- Couples a gear to the fixed spindle in a toy robot's waist. It must let go at about 0.25 N m, ratchet without damage, and catch again. It also works a switch that marks the torso's middle.
- Datum: waist axis at the top face of the gear's hub, which is 18 mm across and may be notched to suit.
- The spindle is 12.7 mm across here, with four lengthwise grooves 2.4 mm wide, each midway between front or back and a side, down to a radius of about 5.4 mm.
- A coil spring, 16.4 mm outside, presses down with 35 N at a length of 8 mm, gaining 4 N per mm. It bears on a fixed lever at z = 10.5.
- Switch on the left, between z = 0 and 5, turning with the torso by ±35°: its round nose, radius 1.5 mm, starts 10.05 mm from the axis and switches after 0.8 ± 0.4 mm. It must be pressed while the torso is turned left.
- Silicone grease; 100,000 a year.

Slip torque decides the shape. Six teeth, 1 mm deep with 30° flanks, stand under the ring at a mean radius of 7.75 mm, and matching notches go into the hub. As they ride out, the spring reaches 39 N. With greased friction of 0.11, 39 × 7.75 × tan(30° + 6.3°) = 222 N mm; friction on the keys brings it to about 0.25 N m.

Moulded acetal slides well on these ramps and wears slowly.

The ring is a cup. Its floor is 2.5 mm thick, which leaves the spring its 8 mm, and a wall of about 1.6 mm keeps the spring centred. The rim ends at z = 9, so the ring can lift 1.5 mm, more than a tooth's depth.

Four keys run in the spindle's grooves with 0.1 mm a side, so it rises but can't turn.

A cam on the wall stands out to a radius of 11.85 mm. That presses the switch by 1.8 mm, past its latest point of 1.2. It spans 55°, more than the torso's 35°, and its ramp lies at the middle.

The model, in build123d:

```python
"""Clutch ring. A cup for the spring, keyed to the spindle. Over 0.25 N m its greased teeth ride right out of the gear's notches and ratchet.
Its cam holds the centre switch shut while the torso is turned to the left, and the ramp marks the middle.
Here the top face of the gear's hub lies at z = 106.5; the robot faces +y, and its left is -x."""

import math
from build123d import *

THIN = 1.6  # the cup's wall
DRAFT = 0.7  # ribs, bosses and bores
PLAY = 0.15  # between moulded pieces that only locate each other
GEAR_W = 2.2
FIRST_LEVEL = 2
LEVEL_STEP = 2.8
WAIST_EXTRA = 2  # the waist's last gear stage is wider by so much
WAIST_CASE_Z = 105.5
SPINDLE_TOP = 126
SHANK_D = 13
KEYS, KEY_W, KEY_R = 4, 2.4, 5.2
GEAR_HUB = 18
CLUTCH_Z, CLUTCH_H, CLUTCH_LIFT = 106.5, 2.5, 1.5
CLUTCH_TEETH, CLUTCH_TOOTH, CLUTCH_RAMP = 6, 1, 30
CAM_RISE, CAM_RAMP, CAM_SPAN = 1.9, 30, 55  # on the clutch ring, for the centre switch
LEVER_Z = 117
SWITCH_T = 5
SWITCH_NOSE = 1.5
CLUTCH_COIL = (16.4, 1.3)


def tan(degrees):
    return math.tan(math.radians(degrees))


def polar(radius, degrees):
    return Vector(radius, 0).rotate(Axis.Z, degrees)


UP, DOWN, AHEAD, BEHIND, RIGHT, LEFT = map(Vector, [(0, 0, 1), (0, 0, -1), (0, 1, 0), (0, -1, 0), (1, 0, 0), (-1, 0, 0)])
WAIST_GEAR_Z = WAIST_CASE_Z - FIRST_LEVEL - 3 * LEVEL_STEP - GEAR_W - WAIST_EXTRA
CLUTCH_R = CLUTCH_COIL[0] / 2 + PLAY + THIN
CENTRE_PRESS = 0.8
CENTRE_NOSE = Vector(-CLUTCH_R - SWITCH_NOSE - 0.1 - CENTRE_PRESS, 0, CLUTCH_Z + SWITCH_T / 2)


def peg(tip, way, d, length, draft=DRAFT):
    """A round boss or core, d across at its tip, that points along way and widens toward its root."""
    return Solid.make_cone(d / 2 + length * tan(draft), d / 2, length, Plane(Vector(tip) - way * length, z_dir=way))


def rib(xs, ys, zs, way, draft=DRAFT):
    """A rib or pocket that points along way: its sizes hold at that end, and it widens toward its root."""
    spans = [sorted(span) for span in (xs, ys, zs)]
    axis = [abs(v) for v in way].index(1)
    root, tip = spans.pop(axis)[:: round(sum(way))]
    (a0, a1), (b0, b1) = spans

    def ring(level, grow):
        corners = [(a0 - grow, b0 - grow), (a1 + grow, b0 - grow), (a1 + grow, b1 + grow), (a0 - grow, b1 + grow)]
        return Wire.make_polygon([(*corner[:axis], level, *corner[axis:]) for corner in corners])

    return Solid.make_loft([ring(root, abs(tip - root) * tan(draft)), ring(tip, 0)], ruled=True)


def about(middle, size):
    return middle - size / 2, middle + size / 2


def both(half):
    """A whole outline from its right half."""
    return [*half, *[(-x, *rest) for x, *rest in reversed(half)]]


def outline(corners, inset=0):
    """A closed line through corners (x, y, radius), moved inward by inset."""
    points = [Vector(corner[0], corner[1]) for corner in corners]
    sense = math.copysign(1, sum(a.cross(b).Z for a, b in zip(points, points[1:] + points[:1])))
    ends, arcs = [], []
    for k, corner in enumerate(corners):
        a, b = (points[k] - points[k - 1]).normalized(), (points[(k + 1) % len(points)] - points[k]).normalized()
        turn = math.atan2(a.cross(b).Z, a.dot(b))
        point = points[k] + UP.cross(a + b) * (sense * inset / (1 + a.dot(b)))
        radius = max(corner[2] - inset * sense * math.copysign(1, turn), 0.3) if any(corner[2:]) else 0
        reach = radius * math.tan(abs(turn) / 2)
        ends.append((point - a * reach, point + b * reach))
        arcs.append([Edge.make_three_point_arc(ends[-1][0], point + (b - a).normalized() * radius * (1 / math.cos(turn / 2) - 1), ends[-1][1])] if radius else [])
    return Wire([edge for k, arc in enumerate(arcs) for edge in (Edge.make_line(ends[k - 1][1], ends[k][0]), *arc)])


def drawn(corners, plane, start, end, inset=0, draft=DRAFT):
    """An outline extruded from one level over a plane to another, narrowing by its draft."""
    if not draft:
        return Solid.extrude(plane.offset(start) * Face(outline(corners, inset)), plane.z_dir * (end - start))
    return Solid.make_loft([plane.offset(start) * outline(corners, inset), plane.offset(end) * outline(corners, inset + abs(end - start) * tan(draft))], ruled=True)


def shank(play=0, keys=KEYS):
    """The spindle's shank with its keyways; with play, the bore that fits it, draft for draft."""
    low, high = WAIST_GEAR_Z - play, SPINDLE_TOP + play
    with BuildPart() as part:
        add(peg((0, 0, high), UP, SHANK_D + 2 * play - 2 * (high - WAIST_GEAR_Z) * tan(0.55), high - low, 0.55))
        for k in range(keys):
            add(Rot(0, 0, (k + 0.5) * 360 / keys) * rib((KEY_R + 0.2 + play, SHANK_D), about(0, KEY_W - 2 * play), (CLUTCH_Z - 0.5, high + 1), DOWN, 0.55), mode=Mode.SUBTRACT)
    return part.part


def clutch_teeth(grow):
    """The ring's shallow teeth, or grown a little their notches in the gear's hub."""
    foot = CLUTCH_Z - CLUTCH_TOOTH - grow
    vee = both([(0.3, foot), (0.3 + (CLUTCH_Z + 0.2 - foot) / tan(CLUTCH_RAMP), CLUTCH_Z + 0.2)])
    tooth = drawn(vee, Plane.XZ, SHANK_D / 2 + 0.2 - 40 * grow, GEAR_HUB / 2 - 0.2 + 40 * grow, 0, 0)
    return [Rot(0, 0, k * 360 / CLUTCH_TEETH) * tooth for k in range(CLUTCH_TEETH)]


foot, rim = CLUTCH_Z + 0.02, LEVER_Z - CLUTCH_LIFT
touch, ramp = CENTRE_NOSE + polar(SWITCH_NOSE + 0.02, -CAM_RAMP), polar(1, -90 - CAM_RAMP)
cam = [Vector(), touch - ramp * 4, touch + ramp * 6, polar(2 * CLUTCH_R, 180 + CAM_SPAN)]
with BuildPart() as ring:
    add([peg((0, 0, rim), UP, 2 * CLUTCH_R - 0.2, rim - foot), *clutch_teeth(0)])
    add(drawn([(p.X, p.Y) for p in cam], Plane.XY, foot, foot + SWITCH_T - 1, 0, 0) & peg((0, 0, foot + SWITCH_T), UP, 2 * (CLUTCH_R + CAM_RISE), SWITCH_T))
    add([peg((0, 0, CLUTCH_Z + CLUTCH_H), DOWN, CLUTCH_COIL[0] + 0.2, 10, 0.55), shank(0.1)], mode=Mode.SUBTRACT)

result = ring.part
```
